Design the base on which a grinder's electrical cabinet stands. The cabinet is 1,200 mm wide, 500 mm deep and weighs about 230 kg with its switchgear, by estimate. Its floor is a closed 2 mm steel sheet of the full width and depth, whose underside must lie 100 mm above the shop floor. The cabinet's top is then at 2,080 mm. Two doors open at the front.

The supply cable, 38 mm thick, rises out of the shop floor into the cabinet. Its axis is 130 mm from the cabinet's back and 150 mm from the side that faces the machine. The machine's bed stands 210 mm from that side.

The cabinet must not tip when somebody pulls at it. The site sets M12 floor anchors, drilled from above with the cabinet already in place. Coolant and grit reach the floor here. Six cabinets are built a year.

Unanchored, and with its weight at mid-depth, the cabinet would tip at a pull of about 270 N at its top (230 kg x 9.81 x 250 mm / 2,080 mm), so the plinth has to be held to the floor. The cabinet's closed floor bars a drill from the inside, so the anchor holes lie outside.

The plinth is laser-cut and folded from 4 mm DC01, which needs no special tools for six a year. It is welded under the cabinet's floor, then painted against the coolant. One strip 100 mm high forms the back and both sides, and turns in by 42 mm at the front to stiffen the sides' free ends. It has no bottom, so the supply cable rises straight through.

A foot 460 mm long is folded out of each side, between 4 mm relief gaps that keep the bend from tearing the wall. It reaches out 55 mm, well within the 210 mm beside the bed. Each foot has two 14 mm holes for M12, 400 mm apart and 30 mm from the side, which leaves room for washer and socket.

The part in CadQuery (millimetres):

```python
"""Cabinet plinth. A foot is folded out of each side, between two relief cuts, and anchored to the floor."""

import cadquery as cq

CABINET_SIZE = (1200, 500, 1980)
PLINTH_HEIGHT = 100
PLINTH_SHEET = 4
CABINET_RETURN = 40
PLINTH_FOOT, PLINTH_ANCHORS = (55, 460), (14, 30, 400)  # width, length; holes for M12 floor anchors: diameter, from the side, pitch

(width, length), (d, reach, pitch), t = PLINTH_FOOT, PLINTH_ANCHORS, PLINTH_SHEET
cabinet_width, cabinet_depth = CABINET_SIZE[:2]
low = (True, False, False)

# The sheet, bent to an inside radius of one thickness, with a return at each end
inside = (
    cq.Workplane("XY", origin=(0, t, 0))
    .box(cabinet_width - 2 * t, cabinet_depth - 2 * t, PLINTH_HEIGHT, centered=low)
    .edges("|Z")
    .fillet(t)
)
opening = cq.Workplane("XY", origin=(0, cabinet_depth / 2, 0)).box(
    cabinet_width - 2 * (t / 2 + CABINET_RETURN), cabinet_depth / 2, PLINTH_HEIGHT, centered=low
)
plinth = (
    cq.Workplane("XY")
    .box(cabinet_width, cabinet_depth, PLINTH_HEIGHT, centered=low)
    .edges("|Z")
    .fillet(2 * t)
    .cut(inside)
    .cut(opening)
)

# Both sides are cut away above the floor, one thickness past each end of the foot
relief = cq.Workplane("XY", origin=(0, cabinet_depth / 2, 0)).box(
    cabinet_width, length + 2 * t, 3 * t, centered=(True, True, False)
)

side = (cabinet_width / 2, cabinet_depth / 2, 0)
anchors = (
    cq.Workplane("XY", origin=side)
    .pushPoints([(reach, -pitch / 2), (reach, pitch / 2)])
    .circle(d / 2)
    .extrude(t)
)
foot = (
    cq.Workplane("XZ", origin=side)
    .moveTo(-t, 4 * t)
    .lineTo(-t, 2 * t)
    .tangentArcPoint((t, 0), relative=False)
    .lineTo(width, 0)
    .lineTo(width, t)
    .lineTo(t, t)
    .tangentArcPoint((0, 2 * t), relative=False)
    .lineTo(0, 4 * t)
    .close()
    .extrude(length / 2, both=True)
    .cut(anchors)
)

result = plinth.cut(relief).union(foot).union(foot.mirror("YZ"))
```
